Design the plate that holds the tails of 128 tiny probes over their contact pads in a wafer test card. Datum: plate centre.

- Tails: 0.055 x 0.06 mm in section with pointed ends, 32 a side at 0.2 mm pitch, in rows 3.6 mm from the centre. Neighbours must stay insulated at 3.3 V.
- The plate is closed over all the standing tails at once, from their pointed ends.
- Room: 0.95 mm between a film on one side and the pad substrate on the other. It must not touch the substrate, which is centred and measures 44 mm along x and 30 mm along y. Beside the substrate the room is 3.75 mm deep.
- It screws to an Invar block with M1.6 threads at (±18, ±18).
- Two 2.5 mm dowels at (±18, 0) pass through it; their spacing may differ slightly from the plate's.
- Surrounding opening: 48 mm square.
- Temperature 15 to 85 °C; 200 plates a year.

Holes 0.2 mm apart in an insulator that barely grows with heat call for machinable ceramic, in a nitride grade under 5 ppm/K: the common mica glass-ceramic grows about 9. A sawn slice is ground to 0.8 mm, which guides the tails over a good length and leaves 0.15 mm above the substrate.

The guide holes are drilled last, 0.1 mm round. A tail measures 0.081 mm over its corners, so it has about 0.02 mm of play. On the side where the tails enter, each hole opens to a 0.18 mm cone, since 128 points have to find their holes together. The cones still leave 0.02 mm between neighbours.

The plate is 44 mm square, 2 mm clear of its opening all round. One dowel has a 2.52 mm hole and the other a slot of the same width, 1 mm longer: position and angle are held, and spacing errors cannot crack the ceramic. Screws pass through plain 2 mm holes, with no threads in the brittle plate. Their heads, 3 mm across and 1.6 mm high, stand beside the substrate, 1.5 mm clear of its edge.

The model, in CadQuery:

```python
"""Tail guide plate."""

import cadquery as cq


def four(*points):
    """Each point and its mirror images about both axes."""
    return sorted({(i * x, j * y) for x, y in points for i in (1, -1) for j in (1, -1)})


def pinwheel(x, y):
    """A point at four quarter turns."""
    return [(x, y), (-y, x), (-x, -y), (y, -x)]


CLEAR = {1.6: 2, 2: 2.4, 3: 3.4}  # ISO 273 clearance holes
SLIP = 0.02
TRAVEL = 1  # a dowel's slot is so much longer than wide: it takes up pitch errors and heat
HEAD_R = 3.5
HEAD_PIN_D = 2.5
GUIDE_T = 0.8
GUIDE_D, GUIDE_MOUTH = 0.1, 0.18
TAIL_PLATE, TAIL_SCREWS, TAIL_PINS = 44, four((18, 18)), four((18, 0))  # these dowels run on into the pad substrate
TAIL_OFFSET = -0.4  # tail and tip on different axes: a probe can't turn against its neighbour
PROBE_PITCH, PER_SIDE, PAD_ROW = 0.2, 32, 4  # the pad ring of one chip
TAIL_ROW = PAD_ROW + TAIL_OFFSET
PROBE_YS = [(i - (PER_SIDE - 1) / 2) * PROBE_PITCH for i in range(PER_SIDE)]
TAIL_HOLES = [p for y in PROBE_YS for p in pinwheel(TAIL_ROW, y)]


result = (
    cq.Workplane("XY")
    .box(TAIL_PLATE, TAIL_PLATE, GUIDE_T, centered=(True, True, False))
    .edges("|Z")
    .fillet(HEAD_R)
    .faces(">Z")
    .workplane(origin=(0, 0, 0))
    .pushPoints(TAIL_PINS[:1])
    .hole(HEAD_PIN_D + SLIP)
    .pushPoints(TAIL_PINS[1:])
    .slot2D(HEAD_PIN_D + SLIP + TRAVEL, HEAD_PIN_D + SLIP)
    .cutThruAll()
    .pushPoints(TAIL_SCREWS)
    .hole(CLEAR[1.6])
    .pushPoints(TAIL_HOLES)
    .cskHole(GUIDE_D, GUIDE_MOUTH, 90)
)
```
